The last link of a robot's wrist is a short housing that ties the wrist's output to the force-measuring tool flange and encloses a circuit board 77.2 mm across. From the wrist's seam, downward along the axis, the output spigot is 80.9 mm across and 9 mm long, with eight radial M3 threads at 4.5 mm depth, to be covered by a rubber band on a 10 mm wide seat; the tool flange has a rim 77.9 mm across and 6 mm thick, with its lower face 38.7 mm down and eight holes for M3 on a 70 mm circle, and below it a hub 63 mm across with an O-ring, whose tool face lies 54.7 mm down and must stand at least 6 mm clear. An M8 x 1 socket enters from the side 18 mm down, loads reach 63 N m, splashes are usual, and 5,000 are needed a year.

Nearly every surface is round about one axis, so I turn it from 6061-T6 tube and anodise it. A casting would still need all its seats machined.

The top is bored to 81 mm for the spigot, with eight countersunk holes. There the outside drops to 87 mm for the band, which leaves a 3 mm wall; elsewhere it is 90 mm over a 78 mm bore, or 6 mm.

The bore ends in a ledge 38.7 mm down, on which the tool flange's rim lies. Eight M3 threads in the ledge hold it. At 63 N m the most loaded screw sees 4 × 63 / (8 × 0.07) = 450 N, well within an M3.

Below the ledge a 63.6 mm hole surrounds the hub with 0.3 mm to spare. Only the O-ring bridges that gap, so the hub can move as it measures. The body ends 48.2 mm down, 6.5 mm short of the tool face.

The socket screws into the wall from a milled flat that its seal needs. A shallow flat recess lies beside it.

CAD program (FreeCAD, mm):

```python
"""Tool body."""

import math
import FreeCAD as App
import Part
from FreeCAD import Vector

TOOL_REACH = 116.6  # axis 5 to the tool face
PITCH = {2: 0.4, 3: 0.5, 4: 0.7, 5: 0.8, 6: 1, 8: 1.25}
CLEAR = {2: 2.4, 3: 3.4, 4: 4.5, 5: 5.5, 6: 6.6, 8: 8.5}
SUNK_HEAD = {3: (6.72, 1.86), 4: (8.96, 2.48), 5: (11.2, 3.1)}
LEAD = 0.4  # lead-in chamfer
SEAM_SINK = 0.3  # seam screws under the band's seat

R = 45.5  # barrel
OUT = 61.9  # port axis to the output seam
BAND = 10
RIM = 3  # wall under the band
M = 3  # thread of the seam, gear and output screws
SCREWS = 8  # in the seam
SEAT_R = R - 2
PORT_R = SEAT_R - RIM
SPIGOT = BAND - 1

TOOL_FACE = OUT - TOOL_REACH
TOOL_SPIGOT_R = 31.5
TOOL_SPIGOT = 6.5
HUB_TOP = TOOL_FACE + 13
SPOKE_LOW = HUB_TOP + 3
SENSOR_R = 39
SENSOR_PCR = 35
TOOL_SOCKET_Z = -18
TOOL_SOCKET_FACE = 44.2
TOOL_SOCKET_SEAT = 14
PATCH, PATCH_FACE, PATCH_TURN = 8, 44, 24  # the shallow recess beside the socket has a flat floor


def polar(r, angle):
    return r * math.cos(math.radians(angle)), r * math.sin(math.radians(angle))


def circle_of(r, count, start=0):
    return [polar(r, start + 360 * k / count) for k in range(count)]


def corner_ends(before, here, after):
    """Where the chamfer of a corner begins and ends."""
    ways = [(Vector(*other[:2]) - Vector(*here[:2])).normalize() for other in (before, after)]
    return [(here[0] + here[2] * way.x, here[1] + here[2] * way.y) for way in ways]


def neighbours(corners):
    return zip(corners[-1:] + corners[:-1], corners, corners[1:] + corners[:1])


def chamfered(corners):
    """An outline of (r, z) corners; a third number breaks that corner."""
    return [p for before, here, after in neighbours(corners) for p in ([here] if len(here) == 2 else corner_ends(before, here, after))]


def section(corners):
    """The half section of a round piece."""
    points = [Vector(r, 0, z) for r, z in chamfered(corners)]
    return Part.Face(Part.makePolygon(points + points[:1]))


def drill(spots, z, d, depth):
    """Holes from the level z, upward if depth is positive."""
    way = Vector(0, 0, math.copysign(1, depth))
    return [Part.makeCylinder(d / 2, abs(depth), Vector(x, y, z), way) for x, y in spots]


def tap(spots, z, m, depth):
    """Blind threads, drilled two pitches deeper."""
    return drill(spots, z, m, depth) + drill(spots, z, m - PITCH[m], depth + math.copysign(2 * PITCH[m], depth))


def seam_screws():
    """The radial screws of a seam whose port ends at z = 0 and looks up."""
    screw = App.Placement(Vector(SEAT_R - SEAM_SINK, 0, -SPIGOT / 2), App.Rotation(Vector(0, 1, 0), 90))
    return [App.Placement(Vector(), App.Rotation(Vector(0, 0, 1), (k + 0.5) * 360 / SCREWS)) * screw for k in range(SCREWS)]


def countersink_seam():
    head, height = SUNK_HEAD[M]
    length = 2 * RIM + 1
    shank = Part.makeCylinder(CLEAR[M] / 2, length, Vector(0, 0, -length / 2))
    sink = Part.makeCone(M / 2, head / 2 + 0.5, height + 0.5, Vector(0, 0, -height))
    hole = shank.fuse(sink)
    return [hole.transformed(screw.toMatrix()) for screw in seam_screws()]


def tool_body_outline():
    low, hole = TOOL_FACE + TOOL_SPIGOT, TOOL_SPIGOT_R + 0.3
    return [(PORT_R, 0, LEAD), (SEAT_R, 0), (SEAT_R, -BAND), (R - 0.5, -BAND, LEAD), (R - 0.5, low, 1.5), (hole, low, LEAD), (hole, SPOKE_LOW, 0.8),
            (SENSOR_R, SPOKE_LOW), (SENSOR_R, -SPIGOT), (PORT_R, -SPIGOT)]


def make_tool_body():
    body = section(tool_body_outline()).revolve(Vector(), Vector(0, 0, 1), 360)
    body = body.cut(countersink_seam())
    body = body.cut(tap(circle_of(SENSOR_PCR, 8, 22.5), SPOKE_LOW, 3, -6))

    socket = Vector(0, TOOL_SOCKET_FACE, TOOL_SOCKET_Z)
    body = body.cut(Part.makeCylinder(TOOL_SOCKET_SEAT / 2, 2, socket, Vector(0, 1, 0)))  # flat, for the socket's own seal
    body = body.cut(Part.makeCylinder(4, 8, socket, Vector(0, -1, 0)))  # M8 x 1

    patch = Part.makeBox(R, 2, PATCH, Vector(-R / 2, PATCH_FACE, TOOL_SOCKET_Z - PATCH / 2))
    patch.rotate(Vector(), Vector(0, 0, 1), PATCH_TURN)
    return body.cut(patch)


result = make_tool_body()
Part.show(result)
```
